Close the sealed chassis of a robotic mower from above, 20,000 a year, in rain and under a hose; x runs forward from the drive axle, z up from the lawn. The flat rim below lies at z 160, from x −120 to 368 and ±148 wide, with a 4 mm foam cord and screw bosses at x/±y −125/48, −107/135, −66/153, 62/153, 125/131, 255/131 and 373/50; gearing with its sensor rises to z 231 between x 85 and 151, the cutter's cup rises to z 207 as far forward as x 239, and a floating body lies above z 256, or z 226 ahead of x 170, but for collars and clips up to 7 mm deep, its stop switch, which hangs to z 238 at −34/0, and its magnets, which hang to z 222 at −6/±38 and z 173 at 282/11. Carry four sprung 17 mm plungers with 10 mm stroke at −58/±97 (deck z 216) and 285/±88 (z 164), two 24 mm rubber stops centred at x −80, z 256 and x 228, z 226, each pushed by 860 N, a 94 × 86 keypad board at x 98, z 237.5, with six keys at x 70 and 86 and a display at x 120, a 23 mm switch at x 37, M16 sockets at 322/0 and 322/±28, an M12 vent, and magnetic sensors for body and plungers.

The lid has to seal, carry the posts and take the bumps, so it is one PP-GF30 moulding with 4 mm walls. A dome to z 216 covers the electronics, and a plinth to z 250 clears the gearing and holds the keypad under the body.

The plungers run in blind wells, 17.6 across and 22 deep. They never pierce the wall, and sensors under the front two read their magnets through it. Sockets and vent do need holes, so each has a 1.15 mm deep seat for an O-ring.

The rubber stops sit on hollow 14 mm pegs. With 860 N acting 10 mm above the root, a peg bends at about 31 N/mm². The front peg stands on the roof of the dome, and a bare 4 mm is too weak for it: 12 mm below the force, such a roof bends round the peg's 14.5 mm foot at 6 × 860 × 12 / (2π × 7.25 × 4²) = 85 N/mm², about what breaks PP-GF30. So the roof there is thickened from beneath to 7 mm, with the peg's bore running on through it; that brings it to 6 × 860 × 13.5 / (2π × 7.25 × 7²) = 31 N/mm² and leaves 2 mm over the raised cutter. The thick spot slopes out to 40 mm across, and lies 4 mm behind the peg's middle to clear the dome's front wall. At its nearest edge, 16 mm from that middle, the 4 mm roof bends at 6 × 860 × 12 / (2π × 16 × 4²) = 38 N/mm². The rear peg starts 30 mm above the dome, so it stands on a hollow cone with three gussets. Fourteen rounded ears carry the rim screws outside the foam cord, so no screw hole leads into the sealed room.

The model, in FreeCAD:

```python
"""Lid."""

import math
import FreeCAD as App
import Part
from FreeCAD import Vector

CONSOLE_HIGH = 256
CONSOLE_LOW = 226
LEAD_D = 4
BUMP_SENSORS = [(-14, 30), (-14, -30), (282, 0)]
BUMP_BOSS = 8
PEGS = [(228, CONSOLE_LOW), (-80, CONSOLE_HIGH)]
PEG_D = 14
BUFFER_D = 24
BUFFER_Z = (-10, 12)
PEG_ROOF = 7  # thickness of the dome's roof under the front peg
WALL = 4
DRAFT = 1
COVE, PANEL_COVE, ROOT = WALL / 2, 1.5, 1  # inside radii: between walls of 4, between walls of 3, and at the roots of ribs and bosses
TUB_PLAN = [(-112, 112, 20), (-84, 140, 20), (72, 140, 20), (100, 118, 20), (324, 118, 20), (360, 82, 20)]
RIM_Z = 160
RIM_W = 8.5
LID_SCREWS = [(-125, 48), (-107, 135), (-66, 153), (62, 153), (125, 131), (255, 131), (373, 50)]
LID_EAR = 14
DOME_PLAN = [(-106, 106, 16), (-80, 133, 16), (62, 133, 16), (84, 62, 16), (252, 56, 30)]
DOME_Z, PLINTH_Z, PLINTH_X, PLINTH_W = 216, 250, (14, 157), 104
POSTS = [(-58, 97, DOME_Z), (285, 88, RIM_Z + WALL)]  # x, y, and the deck that it stands on
POST_SCREW_X = 17
SENSOR_SCREW = 15
WELL_DEEP = 22
SENSOR_Z = -28
RING_GROOVE = 1.15  # for O-rings of 1.5
BODY_PLUGS, VENT, ROCKER_X, ROCKER_D, ROCKER_PANEL = [(322, 28), (322, 0), (322, -28)], (20, 95), 37, 23, 2.3  # stop switch, nose and antenna
COMBS, COMB_Z = (140, 240), 152  # ribs under the lid that grip its leads
COMB_NOTCHES = [(86, LEAD_D), (76, LEAD_D), (-76, LEAD_D), (96, 2.5), (-96, 2.5), (-86, 2.5)]  # y and width: the body's three leads, the two lift sensors and the front bump sensor
DISPLAY_X, KEYS_X, KEY_PITCH, KEYPAD_SCREWS, KEYPAD_Z = 120, 78, 16, [(62, 32), (99.5, 32), (140, 38)], 237.5
KEY_MAT = (36, 54)
BOARD_T = 1.6


def both(spots):
    """Each place and its mirror image on the right."""
    return [(x, side * y, *rest) for x, y, *rest in spots for side in (1, -1)]


def placed(spots, *solids):
    """A copy of each solid at each place."""
    return [solid.translated(Vector(*spot)) for spot in spots for solid in solids]


def outline(corners, grow=0):
    """The edges around corners (x, y, radius), clockwise, grown all round: two points for a line, three for an arc."""
    points, bends = [Vector(x, y, 0) for x, y, _ in corners], []
    for a, b, c, (*_, radius) in zip([points[-1], *points], points, [*points[1:], points[0]], corners):
        u, v = (b - a).normalize(), (c - b).normalize()
        m, n, turn = Vector(-u.y, u.x, 0), Vector(-v.y, v.x, 0), math.atan2(-u.cross(v).z, u.dot(v))
        b = b + (m + n) * (grow / (1 + m.dot(n)))
        radius = radius and max(radius + math.copysign(1, turn) * grow, 1)
        back = radius * math.tan(abs(turn) / 2)
        bends.append([b - u * back, b + (v - u).normalize() * (math.hypot(radius, back) - radius), b + v * back] if radius else [b])
    edges = []
    for p, q in zip(bends, [*bends[1:], bends[0]]):
        if len(p) == 3:
            edges.append(p)
        edges.append([p[-1], q[0]])
    return edges


def plan(half, grow=0):
    """A profile from the corners of its left half, tail first; call it with a further growth for its edges."""
    corners = [*half, *((x, -y, r) for x, y, r in half[::-1] if y)]
    return lambda more=0: outline(corners, grow + more)


def oblong(length, width, radius, x=0, grow=0):
    return plan([(x - length / 2, width / 2, radius), (x + length / 2, width / 2, radius)], grow)


def slot(length, width):
    a = (length - width) / 2

    def edges(more=0):
        r = width / 2 + more
        return [
            [Vector(-a, -r, 0), Vector(a, -r, 0)],
            [Vector(a, -r, 0), Vector(a + r, 0, 0), Vector(a, r, 0)],
            [Vector(a, r, 0), Vector(-a, r, 0)],
            [Vector(-a, r, 0), Vector(-a - r, 0, 0), Vector(-a, -r, 0)],
        ]

    return edges


def wire(edges):
    return Part.Wire([Part.Arc(*e).toShape() if len(e) == 3 else Part.makeLine(*e) for e in edges])


def prism(profile, z0, z1, draft=DRAFT):
    """The profile at z0, drawn up or down to z1; it narrows on the way by the draft."""
    shrink = abs(z1 - z0) * math.tan(math.radians(draft))
    start = [[p + Vector(0, 0, z0) for p in edge] for edge in profile(0)]
    end = [[p + Vector(0, 0, z1) for p in edge] for edge in profile(-shrink)]
    faces = [Part.Face(wire(start)), Part.Face(wire(end))]
    for a, b in zip(start, end):
        if len(a) == 3:  # a conical corner
            arc = Part.Arc(*a).toShape()
            angle = math.degrees(arc.LastParameter - arc.FirstParameter)
            faces.append(Part.makeLine(a[0], b[0]).revolve(arc.Curve.Center, arc.Curve.Axis, angle))
        else:
            faces.append(Part.Face(Part.makePolygon([a[0], a[1], b[1], b[0], a[0]])))
    shell = Part.makeCompound(faces)
    shell.sewShape()
    return Part.makeSolid(shell)


def turned(*points):
    """A solid about z from its half section (radius, z)."""
    section = [Vector(r, 0, z) for r, z in points]
    return Part.Face(Part.makePolygon([*section, section[0]])).revolve(Vector(0, 0, 0), Vector(0, 0, 1), 360)


def pin(d, z0, z1, draft=0):
    """Diameter d at z1; it grows toward z0 by the draft."""
    return turned((0, z0), (d / 2 + abs(z1 - z0) * math.tan(math.radians(draft)), z0), (d / 2, z1), (0, z1))


def pilot(screw, mouth, floor):
    """The cored hole of a thread-forming screw, with its lead-in."""
    r, way = 0.39 * screw, math.copysign(1, floor - mouth)
    return turned((0, mouth), (r + 0.5, mouth), (r, mouth + way * 0.7), (r - 0.01 * abs(floor - mouth), floor), (0, floor))


def span(solid, a, b):
    """The solid, moved from the origin to the middle between a and b, and turned from x to their direction."""
    turn = math.degrees(math.atan2((b - a).y, (b - a).x))
    return solid.rotated(Vector(0, 0, 0), Vector(0, 0, 1), turn).translated((a + b) * 0.5)


def rib(a, b, z0, z1, thick=2.4):
    """A drafted rib from a to b, rooted at z0."""
    a, b = Vector(*a), Vector(*b)
    return span(prism(oblong((b - a).Length, thick, 0), z0, z1, 0.6), a, b)


def lug(a, b, width, z0, z1):
    """A round-ended plate from a to b."""
    return span(prism(slot((b - a).Length + width, width), z0, z1), a, b)


def sealed_hole(thread, z):
    """A hole through a wall whose face lies at z, with the seat of the O-ring under its fitting."""
    return [pin(thread + 0.2, z - WALL, z), pin(thread + 3.9, z - RING_GROOVE, z)]


def notch(x, y, width, z0, z1):
    """A notch across a rib: it grips a cable whose middle lies at z0, and opens toward z1."""
    return prism(oblong(10, width + 0.1, 0), z1, z0 - math.copysign(width / 2, z1 - z0), 2).translated(Vector(x, y, 0))


def filleted(solid, radius, which):
    return solid.makeFillet(radius, [edge for edge in solid.Edges if which(edge)])


def sharp_edges(part, where=lambda p: True, way=1):
    """The edges at which two faces meet in a sharp outside corner; where picks them by their middle."""
    sides, sharp = {}, []
    for face in part.Faces:
        for edge in face.Edges:
            sides.setdefault(edge.hashCode(), []).append((face, edge))
    for (face, edge), (other, _) in (pair for pair in sides.values() if len(pair) == 2):
        middle = edge.getParameterByLength(edge.Length / 2)
        p = edge.valueAt(middle)
        if where(p):
            m = face.normalAt(*face.Surface.parameter(p))
            n = other.normalAt(*other.Surface.parameter(p))
            along = edge.tangentAt(middle) * (-1 if edge.Orientation == "Reversed" else 1)
            if math.degrees(m.getAngle(n)) > 45 and way * m.cross(n).dot(along) > 0:
                sharp.append(edge)
    return sharp


def inside_corners(part, where=lambda p: True):
    return sharp_edges(part, where, -1)


def lid_ears():
    """Each lid screw, and the nearest point in the middle of the tub's wall."""
    wall = wire(plan(TUB_PLAN, -WALL / 2)())
    return [(Vector(x, y, 0), wall.distToShape(Part.Vertex(x, y, 0))[1][0][0]) for x, y in both(LID_SCREWS)]


def lid_hull(inset):
    """The lid's dome and keypad plinth, or the room so far inside them."""
    dome = prism(plan(DOME_PLAN, -inset), RIM_Z, DOME_Z - inset, 2)
    plinth = prism(oblong(PLINTH_X[1] - PLINTH_X[0], PLINTH_W, 12, sum(PLINTH_X) / 2, -inset), DOME_Z - 10, PLINTH_Z - inset, 2)
    return [filleted(solid, 6 - inset, lambda e: e.CenterOfMass.z > roof - inset - 0.01) for solid, roof in ((dome, DOME_Z), (plinth, PLINTH_Z))]


def keys():
    return [(KEYS_X + dx, dy * KEY_PITCH) for dx in (-KEY_PITCH / 2, KEY_PITCH / 2) for dy in (-1, 0, 1)]


def bump_sensors():
    """The screws of their boards, which hang face down, two under the dome and one under the front deck."""
    boards = zip(BUMP_SENSORS, (DOME_Z - WALL, DOME_Z - WALL, RIM_Z), ((SENSOR_SCREW, 0), (SENSOR_SCREW, 0), (0, SENSOR_SCREW)))
    return [(x + side * dx, y + side * dy, roof - BUMP_BOSS) for (x, y), roof, (dx, dy) in boards for side in (1, -1)]


top, inside = RIM_Z + WALL, PLINTH_Z - WALL

lid = prism(plan(TUB_PLAN, RIM_W), RIM_Z, top).fuse(lid_hull(0)).removeSplitter()
lid = lid.makeFillet(COVE, inside_corners(lid))
lid = lid.fuse([lug(spot, root, LID_EAR, RIM_Z, top) for spot, root in lid_ears()]).removeSplitter()
lid = lid.fuse([rib((x, side * 50), (x, side * 116), top - 1, top + 7) for x in range(110, 251, 28) for side in (1, -1)]).removeSplitter()
lid = lid.cut(lid_hull(WALL)).removeSplitter()
underside = min(lid.Faces, key=lambda f: f.CenterOfMass.z)
mouth = min(underside.Wires, key=lambda w: w.BoundBox.XLength)
lid = lid.makeFillet(WALL + COVE, mouth.Edges)
lid = lid.makeFillet(WALL - 1, sharp_edges(lid, lambda p: abs(p.z - DOME_Z + WALL) < 0.01))

x, seat = PEGS[1][0], PEGS[1][1] + BUFFER_Z[0]  # the rear peg stands on a hollow cone with three gussets
lid = lid.fuse(placed([(x, 0, 0)], pin(BUFFER_D + 2, DOME_Z - 1, seat, 8))).removeSplitter()
# the blind well of a post
lid = lid.fuse(placed(both(POSTS), pin(23, -1, -WELL_DEEP - 2.5, DRAFT))).removeSplitter()
lid = lid.makeFillet(PANEL_COVE, inside_corners(lid, lambda p: p.z > top + 10 or p.z < RIM_Z + 0.1))
slope = turned((0, DOME_Z - 1), (46, DOME_Z - 1), (46, DOME_Z + 2), (12, seat - 5), (0, seat - 5)).translated(Vector(x, 0, 0))
lid = lid.fuse([rib(a, b, DOME_Z - 1, seat, 3.4).common(slope) for a, b in (((x, 0), (x + 44, 0)), ((x, -44), (x, 44)))]).removeSplitter()
lid = lid.cut(placed([(x, 0, 0)], pin(BUFFER_D - 4, DOME_Z - WALL, seat - WALL, 8))).removeSplitter()

# the front peg stands on a thicker roof, which slopes out to 40 across and is set back from the dome's front wall
roof = turned((0, DOME_Z - 3.5), (21, DOME_Z - 3.5), (14, DOME_Z - PEG_ROOF), (0, DOME_Z - PEG_ROOF))
lid = lid.fuse(placed([(PEGS[0][0] - 4, 0, 0)], roof)).removeSplitter()
pegs = [(x, 0, floor) for x, floor in PEGS]
peg = turned((0, BUFFER_Z[0] - 1), (PEG_D / 2 + 0.25, BUFFER_Z[0] - 1), (PEG_D / 2, BUFFER_Z[1] - 0.8), (PEG_D / 2 - 0.8, BUFFER_Z[1]), (0, BUFFER_Z[1]))
lid = lid.fuse(placed(pegs, peg)).removeSplitter()
lid = lid.cut(placed(pegs, pin(PEG_D - 7.4, BUFFER_Z[0] - PEG_ROOF, BUFFER_Z[1] - 3, 0.8))).removeSplitter()
lid = lid.fuse([rib((x, side * 68), (x, side * 104), RIM_Z + 1, COMB_Z - 4, 3) for x in COMBS for side in (1, -1)]).removeSplitter()
lid = lid.makeFillet(ROOT, inside_corners(lid, lambda p: abs(p.z - RIM_Z - WALL / 2) > 1))

# the bosses of a post's cap
cap_screws = [(POST_SCREW_X, 0, 0), (-POST_SCREW_X, 0, 0)]
bosses = [rib((-POST_SCREW_X, 0), (POST_SCREW_X, 0), -1, -13, 3.6), *placed(cap_screws, pin(7.4, -1, -14, DRAFT))]
lid = lid.fuse(placed(both(POSTS), *bosses)).removeSplitter()
lid = lid.cut(placed(both(POSTS), pin(17.6, 0, -WELL_DEEP, DRAFT), *placed(cap_screws, pilot(3.5, 0, -11.5)))).removeSplitter()

# the bosses of the lift sensors
for dy in (SENSOR_SCREW, -SENSOR_SCREW):
    boss = pin(6.4, -1, SENSOR_Z, 0.8).translated(Vector(0, dy, 0))
    hole = pilot(2.9, SENSOR_Z, -4).translated(Vector(0, dy, 0))
    lid = lid.fuse(placed(both(POSTS[1:]), boss, rib((0, 0.7 * dy), (0, dy), -1, -WELL_DEEP - 1, 3.6))).removeSplitter()
    lid = lid.cut(placed(both(POSTS[1:]), hole)).removeSplitter()

# and of the bump sensors
lid = lid.fuse(placed(bump_sensors(), pin(6.4, BUMP_BOSS + 1, 0, DRAFT))).removeSplitter()
lid = lid.cut(placed(bump_sensors(), pilot(2.9, 0, BUMP_BOSS + 1)))
lid = lid.cut([notch(x, y, width, COMB_Z, COMB_Z - 4) for x in COMBS for y, width in COMB_NOTCHES])

for side in (1, -1):  # ribs that place the keypad and back its rim
    x, y = KEYS_X + side * (KEY_MAT[0] / 2 + 1), side * (KEY_MAT[1] / 2 + 1)
    lid = lid.fuse([rib((x, -20), (x, 20), inside + 1, inside - 4, 2.2), rib((KEYS_X - 9, y), (KEYS_X + 13, y), inside + 1, inside - 4, 2.2)]).removeSplitter()
lid = lid.fuse(placed(both(KEYPAD_SCREWS), pin(6.4, inside + 1, KEYPAD_Z + BOARD_T, DRAFT))).removeSplitter()
lid = lid.cut(placed(both(KEYPAD_SCREWS), pilot(2.9, KEYPAD_Z + BOARD_T, inside + 1.8)))

lid = lid.cut(placed(both(LID_SCREWS), pin(4.8, RIM_Z, top)))
lid = lid.cut(placed(BODY_PLUGS, *sealed_hole(16, top)))
lid = lid.cut(placed([VENT], *sealed_hole(12, DOME_Z)))
lid = lid.cut(placed([(ROCKER_X, 0)], pin(ROCKER_D, inside, PLINTH_Z), pin(ROCKER_D + 6, inside, PLINTH_Z - ROCKER_PANEL, 10)))
lid = lid.cut(placed(keys(), pin(10, inside, PLINTH_Z)))
lid = lid.cut(prism(oblong(26, 58, 3, DISPLAY_X), inside, PLINTH_Z))

result = lid
Part.show(result)
```
